This bed carries one crosswise axis of a screwdriving machine, 40 a year; every machine also needs 1.35 m of other beds that can share its cross-section. Measured from the motor's face, the centreline and the steel plate behind it, which ends at 420, it fits between 114 mm wide end plates at 16 and 516, with M5 screws at ±50, 7 and 18.5 high; it seats size 15 rails from 70 to 515 at ±35.5, 25 high, M4 every 60 from 82.5, and a doweled thrust bearing at 68, 6 high, M6 at ±19. M5 screws at 85, 280 and 390, ±12.5, and 6 mm dowels at 85 and 390 fix it; the carriage, whose middle runs to 482, passes 53 high with a 14 kg head up to 230 mm out, thrust peaks at 1,080 N, and sensors (M3; 87, 119, 507; 44 high) and a cable chain (M4; 40, 54; 39 high) go on opposite sides.

With the shared section, 1.85 m a machine makes 74 m a year, enough for one extrusion die. The 6063-T6 channel is sawn to 500 mm, and only its seats are milled.

Two ribs carry the rails. Each is hollow, but keeps 9 mm under the rail for the M4 threads. A 3 mm shoulder on the outer side of each seat aligns the rail. The head's 137 N at 230 mm makes 32 N m, or about 445 N on rails 71 mm apart. The bed's last 96 mm stand out past the steel plate: with the carriage at 482, 92 mm past the last screws, 445 N makes 41 N m in one rib. Braking at the full 1,080 N, with the head up to 198 mm farther out than the screw, adds up to 214 N m, or 107 N m a rib. A rib with its side wall has a section modulus of about 2,900 mm³ and takes the 148 N m at about 50 MPa, and 6063-T6 yields at 170 MPa or more.

The floor is 6 mm thick, so it is itself the seat for the thrust bearing; a dowel hole there takes the 1,080 N and countersunk M6 screws come from below. Side walls 4 mm thick rise to 51 mm, 2 mm under the carriage, and hold the threads for sensors and chain. Round channels in the section become the end plates' M5 threads without cross-drilling.

The model, in FreeCAD:

```python
"""Left X base."""

import FreeCAD as App
import Part
from FreeCAD import Vector

CLEAR = {5: 5.5, 6: 6.6}
CSK_HEAD = 2.24  # ISO 10642, in diameters
PIN_D = 6

# x runs from the motor's face along the screw, z up from the base
WIDTH = 114
SCREW_Z = 32
RAIL_Y = 35.5
RIB_Y = 26
WALL_Z = 51
PORTS = (7, 18.5)  # heights of the screw ports
CARRIAGE = 62  # length; one block on each rail, for the long X stroke
NOTCH = 7  # by which the buffers enter the carriage's ends

LENGTH = 528
AT = 122  # the carriage's middle as drawn
MOUNTS = (5, 12.5, (85, 280, 390))  # thread, y, the places along x
SENSOR_Z = 44
OVERRUN = 6  # from a limit sensor to its buffer: more than the axis needs to stop from full speed

MOTOR_PLATE_T = 16
END_PLATE_T = 12
BASE_FLOOR = 6
BASE_WALL = 4
SEAT_T = 9
PORT_IN = 7
RAIL_W = 15
BLOCK_H = 28
RAIL_PITCH = 60
RAIL_START, RAIL_GAP, RAIL_END, DATUM_H = 70, 1, 8, 3  # the rails run from the bearing housing to the end plate, against a milled shoulder
TABLE_UP = 21
BEARING_X = 58
HOUSING_L = 20
HOUSING_SCREW_Y = 19
BUFFER_L = 10
SENSOR_PITCH = 32
BEAM_Y = -103
TONGUE_HOLES = (22, 36)
X_CHAIN_Y = -142
X_CHAIN_FOOT = 76
LEFT = Vector(-1, 0, 0)
RIGHT = Vector(1, 0, 0)
DOWN = Vector(0, 0, -1)
UP = Vector(0, 0, 1)


def span(size, middle=0):
    return middle - size / 2, middle + size / 2


def both(offset):
    return -offset, offset


def grid(xs, ys, zs):
    """Every point with one of the given x, y and z."""
    return [Vector(x, y, z) for x in xs for y in ys for z in zs]


def row(count, pitch, middle=0):
    return [middle + (k - (count - 1) / 2) * pitch for k in range(count)]


def holes(points, way, d, depth):
    """Holes from the points, the given way. One of a thread's major diameter is tapped."""
    return [Part.makeCylinder(d / 2, depth, p, way) for p in points]


def countersunk_holes(points, way, thread, depth):
    head = CSK_HEAD * thread / 2
    return holes(points, way, CLEAR[thread], depth) + [Part.makeCone(head, 0, head, p, way) for p in points]


def pin_holes(points, way, depth):
    """Reamed H7 for dowels."""
    return holes(points, way, PIN_D, depth)


def mirrored(half):
    """The whole outline from its right half."""
    return half + [(-y, z) for y, z in reversed(half)]


seat_z = SCREW_Z + TABLE_UP - BLOCK_H
ends = (MOTOR_PLATE_T, LENGTH - END_PLATE_T)


def port_points(x):
    return grid([x], both(WIDTH / 2 - PORT_IN), PORTS)


def rail_holes():
    start, end = RAIL_START, LENGTH - END_PLATE_T - RAIL_GAP
    return row(int((end - start - 2 * RAIL_END) // RAIL_PITCH) + 1, RAIL_PITCH, (start + end) / 2)


def travel():
    """From the carriage's drawn place to the buffers."""
    half = CARRIAGE / 2 - NOTCH
    return BEARING_X + HOUSING_L + BUFFER_L + half - AT, LENGTH - END_PLATE_T - BUFFER_L - half - AT


def sensor_places():
    """Limit, home and limit. The carriage's wing trips them."""
    near, far = span(CARRIAGE, AT)
    first = near + travel()[0] + OVERRUN
    return first, first + SENSOR_PITCH, far + travel()[1] - OVERRUN


def base_section():
    """A channel with two hollow ribs for the rails."""
    w, top, datum = WIDTH / 2, seat_z, RAIL_Y + RAIL_W / 2
    length = ends[1] - ends[0]
    outline = mirrored([(w, 0), (w, WALL_Z), (w - BASE_WALL, WALL_Z), (w - BASE_WALL, top + DATUM_H), (datum, top + DATUM_H), (datum, top),
                        (RIB_Y, top), (RIB_Y, BASE_FLOOR)])
    points = [Vector(ends[0], y, z) for y, z in outline]
    channel = Part.Face(Part.makePolygon(points + points[:1])).extrude(RIGHT * length)
    room = (RIB_Y + BASE_WALL, w - 2 * PORT_IN)
    hollows = [Part.makeBox(length, room[1] - room[0], top - SEAT_T - BASE_WALL, Vector(ends[0], y, BASE_WALL))
               for y in (room[0], -room[1])]
    return channel.cut(hollows + holes(port_points(ends[0]), RIGHT, 4.2, length))


def module_holes():
    thread, y, along = MOUNTS
    housing_x = BEARING_X + HOUSING_L / 2
    return (
        holes(port_points(ends[0]), RIGHT, 5, 16)
        + holes(port_points(ends[1]), LEFT, 5, 16)
        + holes(grid(rail_holes(), both(RAIL_Y), [seat_z]), DOWN, 4, SEAT_T)
        + countersunk_holes(grid([housing_x], both(HOUSING_SCREW_Y), [0]), UP, 6, BASE_FLOOR)
        + pin_holes([Vector(housing_x, 0, BASE_FLOOR)], DOWN, BASE_FLOOR)
        + holes(grid(along, both(y), [BASE_FLOOR]), DOWN, CLEAR[thread], BASE_FLOOR)
        + pin_holes(grid((along[0], along[-1]), [0], [0]), UP, BASE_FLOOR)
    )


def sensor_holes():
    return holes(grid(sensor_places(), [-WIDTH / 2], [SENSOR_Z]), Vector(0, 1, 0), 3, BASE_WALL)


def chain_foot_holes():
    along = [X_CHAIN_FOOT - x for x in TONGUE_HOLES]
    return holes(grid(along, [WIDTH / 2], [BEAM_Y - X_CHAIN_Y]), Vector(0, -1, 0), 4, BASE_WALL)


base = base_section().cut(module_holes() + sensor_holes() + chain_foot_holes())

result = base.removeSplitter()
Part.show(result)
```
